- Connecting rod for the parallelograms of a small robot arm. One moves the forearm; two keep the gripper level.
- Pivots: an M3 screw at each end, 81 mm apart, equal to the arm's main links.
- Neighbouring links turn 0.2 mm from its faces.
- Worst load: 10 N, push or pull, when the forearm's servo stalls. The levelling rods see under 2 N.
- It swings with the arm, so its weight counts.
- Dry rooms, frequent assembly by pupils.
- 3,000 a year, interchangeable between all three places.

Equal pivot spacing is what keeps the linkage parallel, and a laser puts both holes in one cut. The rod is a flat bar of 3 mm plywood, 8.5 mm wide with round ends.

In tension the weakest place is a pivot hole: (8.5 - 3.2) × 3 mm = 15.9 mm², which gives 0.63 MPa at 10 N. In compression the rod would bow through its thickness. With a modulus of 5,000 MPa it buckles at π² × 5,000 × 19 / 81² = 143 N, some fourteen times the load.

Both holes are 3.2 mm, so the rod turns freely on its screws, and 2.65 mm of wood remains around them. It has no left, right, top or bottom, so a pupil cannot fit it the wrong way round. The levelling places need less strength, but one shape serves all three.

CAD program (build123d, mm):

```python
"""Rod."""

from build123d import *

T = 3  # sanded laser plywood, bought to 2.85-3.05
CLEAR = 3.2
LINK = 81
ROD_W = 8.5


def bar(start, end, width):
    return Pos((start + end) / 2, 0) * SlotCenterToCenter(end - start, width, mode=Mode.PRIVATE)


def holes(points, d):
    with BuildSketch() as sketch:
        with Locations(*points):
            Circle(d / 2)
    return sketch.sketch


with BuildPart() as rod:
    with BuildSketch():
        add(bar(0, LINK, ROD_W))
        add(holes([(0, 0), (LINK, 0)], CLEAR), mode=Mode.SUBTRACT)
    extrude(amount=T)

result = rod.part
```
